At a turning seam of a robot arm, a neck 146 mm across and 12.5 mm long has twelve screw heads in open pockets, 0.2 mm under its surface, and they need a smooth cover that can come off for service. From the shoulder at the neck's root, where the link is 151 or 149 mm across, the outer 8 mm of the neck must also seat an elastic ring of 147.8 mm free bore, and the next link, 151 mm across, turns past at 13 mm. Both links are already joined when the cover goes on, so it can't be slipped over an end; it carries no load, meets coolant mist, and 2,000 are wanted a year.

Since no end is free, the ring is slit and sprung on from the side. Acetal bears that: even pulled out straight, its thickest part strains by 2.35 / (2 × 74) = 1.6%.

The first 4.5 mm is a strip 151 mm across, flush with the turning link. Beyond it a thin sleeve, about 149 mm across, bridges the pockets and seats the elastic ring, which is stretched by about 1 mm and holds the slit closed. The sleeve ends with the neck, 0.5 mm short of the turning link.

The ring is moulded. Bore and outside taper by 0.2 to 0.3 mm so that it leaves the mould, and the slit widens from 1 to 1.4 mm.

The part in FreeCAD (millimetres):

```python
"""Large glide ring."""

import FreeCAD as App
import Part
from FreeCAD import Vector

SEAM_GAP = 0.5  # air at a turning seam

d = 151
seam = 13
blue_w = 8
glide_t = 1.4
neck_d = 146
neck = seam - SEAM_GAP


def section(corners):
    """A half section in the XZ plane, to revolve about Z."""
    points = [Vector(c[0] / 2, 0, c[1]) for c in corners]
    return Part.Face(Part.makePolygon(points + points[:1]))


def glide_section():
    white, sleeve = neck - blue_w, neck_d + 2 * glide_t
    return [(neck_d + 0.3, 0), (d, 0), (d - 0.2, white), (sleeve + 0.2, white), (sleeve, neck), (neck_d, neck)]


def make_glide_ring():
    """Slit, so that it springs over the screw heads."""
    glide = section(glide_section()).revolve(Vector(0, 0, 0), Vector(0, 0, 1), 360)
    corners = [Vector(0, -0.5, 0), Vector(0, 0.5, 0), Vector(0, 0.7, neck), Vector(0, -0.7, neck)]
    slit = Part.Face(Part.makePolygon(corners + corners[:1])).extrude(Vector(d, 0, 0))
    return glide.cut(slit)


result = make_glide_ring()
Part.show(result)
```
